- Carries a small roller that stops a pallet inverter's heavy steel rim from lifting off its support rollers during a hard stop.
- It stands on the flat inner face of a steel plate; distances count from that face.
- The rim's edge is 61.5 mm away, and the rim continues to a side plate at 116.5 mm. The small roller must run on the rim, inside its edge.
- Roller: 52 mm in diameter, 24 mm wide, with a 2 mm collar. Its stud is 41 mm long: 20 mm of plain 20 mm shank, then M20 x 1.5.
- In normal running the roller hangs 2.5 mm clear of the rim's surface.
- Lifting force: about 6 kN, seldom but sudden.
- Dust and splinters fall here. 48 a year.

The roller has to sit out over the rim on something stiff that also holds its stud. A length of round S355 bar does both: 48 mm in diameter, 65 mm long, sawn and welded to the plate.

At 65 mm, the collar puts the tread between 67 and 91 mm, 5.5 mm inside the rim's edge and well short of the side plate. The boss itself reaches 3.5 mm over the rim. Its radius of 24 mm is 2 mm less than the roller's, so it stays 4.5 mm clear and only the roller can touch.

The stud's hole is 44 mm deep from the free end, reamed for the shank and tapped beyond it. It stops 21 mm before the plate, so the welded root is solid. There, 6 kN x 79 mm = 474 N m gives 44 MPa on the full 48 mm section.

The part in CadQuery (millimetres):

```python
"""Keeper boss. It lies along x with the origin in its middle: the plate's face is at x = -32.5, the free end with the stud's hole at x = 32.5."""

import cadquery as cq

TRACK_STUD = 20
TRACK_STUD_L = 41
KEEPER_BOSS = (48, 65)


boss = (
    cq.Workplane("YZ")
    .workplane(offset=-KEEPER_BOSS[1] / 2)
    .circle(KEEPER_BOSS[0] / 2)
    .extrude(KEEPER_BOSS[1])
    .faces(">X")
    .workplane()
    .hole(TRACK_STUD, TRACK_STUD_L + 3)
)

result = boss
```
